A removable stabilizer panel on a towed body ends in this part, which carries the panel's 31.75 mm tube spar and bolts flat against a fixed flange on the hull. Both sides continue one streamlined section, 510 mm long and 69 mm thick; from its leading edge the spar is at 240 mm, the fixed flange has M8 threads at 87, 137, 187 and 237 mm on both flanks, 8.2 mm outside the section, with a 15.9 mm tube boss over each, and a flood slot of 80 × 24 mm is at 320. The panel's plastic shell is held by M5 screws on the centreline at 50, 150 and 385 mm; a wave brings 150 N m through the spar, bending it toward the flanks, in sea water, and four are made a year.

The spar's bending has to reach two rows of bolts, so the part is a flat 316 plate, 6.35 mm thick, with the spar welded into a 32.05 mm hole. It is laser-cut, because the outline follows a curved section that would be slow to mill.

The outline stands 2 mm outside the section. Along the bolts it widens into ears that leave 2 mm round each boss for its weld. The rows are about 80 mm apart, so 150 N m pulls with 1.9 kN on one row, or about 0.5 kN on each M8 screw if they share it evenly. Between spar and bolts the plate bends over about 25 mm; if only 80 mm of its length helps, it bears some 90 MPa.

The bolt holes are 9 mm, for clearance. The three shell screws have M5 threads in the plate, since nuts behind it would stop it lying flat. The flood slot repeats the fixed flange's, so the panel fills and drains through it, but not wholly. The panel lies level, and its hollow reaches some 31 mm above and below the centreline where the slot reaches 12 mm: about a litre of air is caught above at launch, and a litre of water stays below on deck. The plastic shell needs a 6 mm hole in its upper and its lower skin, 125 mm from the leading edge and 40 mm outboard of this plate; the model draws only the plate and still lacks both holes. Exposed edges are broken by 0.4 mm for the hands that fit it, and so are those of the blunt trailing end, with the two corners that join them. That end is 6.7 mm wide, so near the plate's 6.35 mm that a choice by length would take its edges for corners through the thickness and leave them sharp. The program therefore tells corners by their direction, and leaves unbroken only the four inner ones, where the ears meet the section.

The model, in build123d:

```python
"""Panel flange."""

import math
from collections import namedtuple
from functools import cache
from build123d import *

SIDES = (-1, 1)  # the section's two flanks
Z = Vector(0, 0, 1)
FOIL_T = 1.21
PLATE_T = 6.35
EDGE_BREAK, FOIL_EDGE_BREAK = 0.4, 0.3  # on the cut edges that a hand meets
CLEAR = {3: 3.4, 4: 4.5, 5: 5.5, 6: 6.6, 8: 9, 10: 11, 12: 13.5, 20: 21}
FOIL_ARCS, FOIL_TAIL_R, FOIL_EASE = ((0.024, 52), (0.165, 29), (1, 11)), 6, 2  # radii in chords, turns in degrees
FOIL_SEAM = 0.3  # between the flanks of the fixed side's steel skin at the trailing edge, where they are welded
STAB_FLOODS = ((320, 80, 24),)
STAB_CHORD = 510
STAB_BOLTS = (87, 137, 187, 237)
PANEL_SPAR_D = 31.75
PANEL_SPAR_AT = 240
RIB_SCREWS = (50, 150, 385)
BOSS_D = 15.875
Strip = namedtuple("Strip", "start heading steps t")


def polar(radius, angle):
    return Vector(radius * math.cos(math.radians(angle)), radius * math.sin(math.radians(angle)))


def solve(rising, low, high):
    """Where a rising function passes zero."""
    if not rising(low) <= 0 <= rising(high):
        raise ValueError(f"no zero between {low} and {high}")
    for _ in range(40):
        middle = (low + high) / 2
        low, high = (low, middle) if rising(middle) > 0 else (middle, high)
    return low


def trace(strip, depth=0):
    """The edges of the line that runs at a depth under the strip's face."""
    heading, edges = strip.heading, []
    point = Vector(strip.start) + polar(depth, heading + 90)
    for size, turn in strip.steps:
        if turn:
            radius = math.copysign(size, turn) - depth
            centre = point + polar(radius, heading + 90)
            edges.append(Edge.make_three_point_arc(point, *(centre + polar(radius, heading - 90 + part * turn) for part in (0.5, 1))))
        else:
            edges.append(Edge.make_line(point, point + polar(size, heading)))
        point, heading = edges[-1] @ 1, heading + turn
    return edges


def closed(edges, *corners):
    """The face inside these edges, closed by straight lines through the corners."""
    points = [edges[-1] @ 1, *corners, edges[0] @ 0]
    return Face(Wire([*edges, *(Edge.make_line(a, b) for a, b in zip(points, points[1:]))]))


def plate(sketch, thickness):
    with BuildPart() as piece:
        extrude(sketch, thickness, dir=Z)
    return piece.part


def edge_break(thickness):
    return EDGE_BREAK if thickness > FOIL_T else FOIL_EDGE_BREAK


@cache
def half_foil(chord):
    """One flank of the streamlined section, from the leading edge at the origin."""
    def flank(turn):
        steps = [step for share, angle in FOIL_ARCS for step in ((share * chord, angle), (FOIL_EASE, 0))] + [(FOIL_TAIL_R * chord, turn)]
        last = trace(Strip((0, 0), 270, steps, FOIL_T))[-1]
        return Strip((0, 0), 270, steps + [((chord - (last @ 1).X) / (last % 1).X, 0)], FOIL_T)

    return flank(solve(lambda turn: (trace(flank(turn))[-1] @ 1).Y + FOIL_T + FOIL_SEAM / 2, 1, 6))


def foil_room(chord, depth):
    """What lies inside one flank at a depth; it reaches past the chord line, with draft."""
    edges = trace(half_foil(chord), depth)
    end = edges[-1] @ 1 + (edges[-1] % 1) * 15
    return closed([*edges[:-1], Edge.make_line(edges[-1] @ 0, end)], (end.X + 5, 20), (depth - 2, 20))


def foil_section(chord, depth=0):
    with BuildSketch() as section:
        add(foil_room(chord, depth))
        with Locations((chord - 25 * max(depth, 0), 0)):
            Rectangle(2 * chord, chord, align=Align.MAX, mode=Mode.INTERSECT)
        mirror(about=Plane.XZ)
    return section.sketch


@cache
def foil_bolts(chord, stations):
    """The bosses stand against both flanks."""
    line = Wire(trace(half_foil(chord), -BOSS_D / 2 - 0.3))
    points = [line @ solve(lambda part: (line @ part).X - x, 0, 1) for x in stations]
    return [Vector(point.X, side * point.Y) for side in SIDES for point in points]


def foil_flange(chord, stations, bolt_hole, thickness, spar_at, spar_d, floods, rib_screws=()):
    bolts, count = foil_bolts(chord, stations), len(stations)
    with BuildSketch() as ears:
        Polygon(*bolts[count:], *bolts[count - 1::-1], align=None)
        offset(amount=BOSS_D / 2 + 2)
    with BuildSketch() as outline:
        add(foil_section(chord, -2))
        add(ears.sketch)
        for diameter, places in ((bolt_hole, bolts), (spar_d + 0.3, [(spar_at, 0)]), *((5, [(x, 0)]) for x in rib_screws)):
            with Locations(*places):
                Circle(diameter / 2, mode=Mode.SUBTRACT)
        for x, *size in floods:
            with Locations((x, 0)):
                SlotOverall(*size, mode=Mode.SUBTRACT)
    return plate(outline.sketch, thickness)


def raw_panel_flange():
    return foil_flange(STAB_CHORD, STAB_BOLTS, CLEAR[8], PLATE_T, PANEL_SPAR_AT, PANEL_SPAR_D, STAB_FLOODS, RIB_SCREWS)


sheet = raw_panel_flange()
thickness = PLATE_T

with BuildPart() as piece:
    add(sheet)
    normals = {}
    for face in piece.faces():
        for edge in face.edges():
            normals.setdefault(edge, []).append(face.normal_at(edge @ 0.5))
    square = ShapeList(edge for edge, ways in normals.items() if ways[0].get_angle(ways[-1]) > 60)
    corners = square.filter_by(Axis.Z).filter_by_position(Axis.X, 0, STAB_CHORD - 1)  # where the ears meet the section; the trailing end's two are broken
    screw_holes = square.filter_by(lambda edge: edge.is_closed and round(edge.length / math.pi) <= CLEAR[8])
    chamfer([edge for edge in square if edge not in corners + screw_holes], edge_break(thickness))

result = piece.part
```
